A loudspeaker of 220 g hangs at the rear of a drone from a cross bar between two plastic fittings. From the bar's middle, each fitting has a sleeve with an 18.3 mm bore from 47 to 88 mm out, and pinches the bar 57 mm out. The speaker's bracket, with the same bore and 30 mm long, pinches it in the middle and holds the speaker 35 mm behind the bar. In a hard landing the weight counts three times, so the bar carries about 6.5 N and a small twist. Push-in plugs close its ends against rain. One is needed per aircraft, 60 in a year.

The load is so small that weight and stock sizes decide. A drawn 6061-T6 tube, 18 mm outside with a 1 mm wall, slides into the sleeves with 0.3 mm of play before they are pinched. About 6.5 N in the middle of a 114 mm span gives 0.19 N m, under 1 MPa on this section.

The tube is sawn to 176 mm, so it ends level with the outer ends of both sleeves. It then fills them completely, and the plugs can be pushed in from outside.

It has no holes or flats. The speaker can be turned to its angle and shifted sideways before the bracket is tightened, and friction holds it there. The bar weighs about 25 g, and anodising protects it outdoors.

The model, in CadQuery:

```python
"""Speaker bar, along x from its end at 0; its middle is at x = 88."""

import cadquery as cq

TUBE_WALL = 1
BAR_D = 18
BAR_HALF = 88

length = 2 * BAR_HALF

result = (
    cq.Workplane("YZ")
    .circle(BAR_D / 2)
    .circle(BAR_D / 2 - TUBE_WALL)
    .extrude(length)
)
```
